A pump's 3.2 mm suction tube must be gripped and sealed in the top of a PTFE bottle cap, by fingers alone. The 1/4-28 UNF port is threaded 8.4 mm deep from its mouth, narrows from 5.5 mm at 9.8 mm depth in a cone of 30° to the axis, and stops the tube at 12.4 mm; the next fitting and a 7.9 mm valve stem stand 19 mm away, centre to centre. Water, methanol and acetonitrile pass at up to 0.5 bar, with no metal, rubber or grease allowed. The yearly need is 10,000.

PFA has the chemical resistance the liquids demand and, unlike PTFE, can be injection moulded, which suits 10,000 threaded pieces a year.

One piece does both jobs. Its nose tapers at 20° to the axis, slimmer than the port's 30° cone, so only the tip touches. There the wall is 0.3 mm round a 3.2 mm bore, and tightening closes it onto the tube while it seals on the cone.

The thread enters 7 mm when the nose first touches. The head's edge is then 1.2 mm above the port, so the nose takes the force and about 1 mm of tightening remains. The 6.9 mm head has six flutes and leaves 12 mm to the next head. The bore widens upward for draft and ends in a funnel for the tube.

The part in OpenSCAD (millimetres):

```openscad
// Upper fitting.

$fn = 96;

DRAFT = tan(1);
BORE_DRAFT = tan(0.6);
UNF_D = 6.35;
TAP_DRILL = 5.5;
UPPER_SCREW = 7;
RUN_OUT = 1.4;
CONE_ANGLE = 30;
TUBE_D = 3.2;
KNOB_D = 6.9;
KNOB_Z = 1.2;
KNOB_TOP = 6.4;
KNOB_NECK = 0.4;
FUNNEL = 0.5;
FLUTES = 6;
FLUTE_R = 1.3;
FLUTE_DEPTH = 0.45;
THREAD_LEAD = 0.5;
NOSE_D = 5.2;
NOSE_TIP_D = 3.8;
NOSE_ANGLE = 20;
KNOB_CHAMFER = 0.3;
NECK_FILLET = 0.3;
eps = 0.01;

// How deep the cone has narrowed to diameter d, in a port whose screw goes in so far.
function cone_depth(screw, d) =
    screw + 2 * RUN_OUT + (TAP_DRILL - d) / 2 / tan(CONE_ANGLE);

// [radius, z] corners from the tip of a nose that sits in its port's cone to the start of the thread.
function screw_end(screw, tip_d = NOSE_TIP_D, angle = NOSE_ANGLE) =
    let (tip = -cone_depth(screw, tip_d))
    [
        [tip_d / 2, tip],
        [NOSE_D / 2, tip + (NOSE_D - tip_d) / 2 / tan(angle)],
        [UNF_D / 2 - THREAD_LEAD, -screw - THREAD_LEAD],
        [UNF_D / 2, -screw]
    ];

// Arc of radius r in the inner corner p of a counterclockwise outline, between its neighbours a and b.
function inner_fillet(a, p, b, r, steps = 16) =
    let (
        u = (a - p) / norm(a - p),
        v = (b - p) / norm(b - p),
        half = acos(u * v) / 2,
        centre = p + (u + v) / norm(u + v) * r / sin(half),
        middle = atan2(p[1] - centre[1], p[0] - centre[0])
    )
    [for (i = [0 : steps])
        let (t = middle + (90 - half) * (1 - 2 * i / steps))
        centre + r * [cos(t), sin(t)]];

high = KNOB_TOP - KNOB_Z;
tip = -cone_depth(UPPER_SCREW, NOSE_TIP_D);
mouth_r = TUBE_D / 2 + BORE_DRAFT * (KNOB_TOP - tip);
knob_top_r = KNOB_D / 2 - DRAFT * high;

module body() {
    thread_top = [UNF_D / 2, 0];
    neck = [UNF_D / 2 - KNOB_NECK, KNOB_NECK];
    knob_base = [KNOB_D / 2, KNOB_Z];
    rotate_extrude()
        polygon(concat(
            [[0, tip]],
            screw_end(UPPER_SCREW),
            [thread_top],
            inner_fillet(thread_top, neck, knob_base, NECK_FILLET),
            [
                knob_base,
                [knob_top_r + DRAFT * KNOB_CHAMFER, KNOB_TOP - KNOB_CHAMFER],
                [knob_top_r - KNOB_CHAMFER, KNOB_TOP],
                [0, KNOB_TOP]
            ]
        ));
}

module flutes() {
    for (i = [0 : FLUTES - 1])
        rotate([0, 0, (i + 0.5) * 360 / FLUTES])
            translate([KNOB_D / 2 - FLUTE_DEPTH + FLUTE_R, 0, KNOB_Z])
                cylinder(h = high + eps, r1 = FLUTE_R, r2 = FLUTE_R + DRAFT * (high + eps));
}

module bore() {
    rotate_extrude()
        polygon([
            [0, tip - eps],
            [TUBE_D / 2, tip - eps],
            [TUBE_D / 2, tip],
            [mouth_r, KNOB_TOP - 2 * FUNNEL],
            [mouth_r + FUNNEL, KNOB_TOP],
            [mouth_r + FUNNEL, KNOB_TOP + eps],
            [0, KNOB_TOP + eps]
        ]);
}

difference() {
    body();
    flutes();
    bore();
}
```
